Two small ball bearings carry the turning tool of a touch-screen tester, and their inner rings must be clamped on the spindle without play. A nut pushes the rings together; something between them has to take that force. The spindle is 11.99 mm in diameter. The inner rings are 14.9 mm across at their faces, and the outer rings begin at 15 mm. With the end play taken up, the gap between the inner rings is about 4.12 mm, but it differs from one housing to the next. The tool's tip is 139 mm below the bearings and should not rock noticeably. The tool itself weighs only about 4 N. Clean indoor air, 50 a year.

The length decides everything here. If the piece is too long, the bearings keep their play and the tip rocks; if it is far too short, the nut's force goes through the balls.

So the fitter measures the gap in each housing with the end play taken up, and the piece is faced 0.01 mm shorter. The nut then closes that last hundredth and leaves a light preload. For the nominal gap of 4.12 mm that makes 4.11 mm. A ring parted off at 4.12 mm would leave only 0.01 mm to face off and be too short for any housing whose gap is over 4.13 mm. So it is parted off at 4.5 mm, as the program draws it, and faced down from there; at the nominal gap 0.39 mm comes off.

It is a plain ring, turned from 303 stainless steel and parted off, which makes facing to size a short job on the lathe. The outside is 14.7 mm, so it touches the inner rings only. The bore is 12.1 mm and slides over the spindle freely.

CAD program (build123d, mm):

```python
"""Bearing spacer. Between the inner rings, so that the ring nut clamps them and not the balls.
It is drawn as parted off. For preload it is faced 0.01 shorter than their gap, measured in its housing with the end play taken up"""

from collections import namedtuple
from build123d import *

UP = (0, 0, 1)
CUT = Mode.SUBTRACT
Bearing = namedtuple("Bearing", "name bore outside width land")
B6801 = Bearing("6801", 12, 21, 5, 14.9)
B6801_FLANGE = 1.1
B6801_END_PLAY = 0.08
STOCK = 0.38  # over the nominal gap, left for facing
HOUSING_Z = (3, 15)
BEARINGS_Z = (HOUSING_Z[0] - B6801_FLANGE, HOUSING_Z[1] + B6801_FLANGE)  # over both bearings, whose flanges lie on the housing
INNER_RINGS_Z = (BEARINGS_Z[0] + B6801_END_PLAY / 2, BEARINGS_Z[1] - B6801_END_PLAY / 2)  # the ring nut draws them together until the balls bear


def at(point, way=UP):
    return Location(Plane(point, z_dir=way))


def boss(points, way, d, height, mode=Mode.ADD):
    with Locations(*(at(p, way) for p in points)):
        Cylinder(d / 2, height, align=(Align.CENTER, Align.CENTER, Align.MIN), mode=mode)


def rod(d, low, high, mode=Mode.ADD):
    boss([(0, 0, low)], UP, d, high - low, mode)


outside = B6801.land - 0.2
bore = B6801.bore + 0.1
length = INNER_RINGS_Z[1] - INNER_RINGS_Z[0] - 2 * B6801.width + STOCK

with BuildPart() as tube:
    rod(outside, 0, length)
    rod(bore, 0, length, CUT)

result = tube.part
```
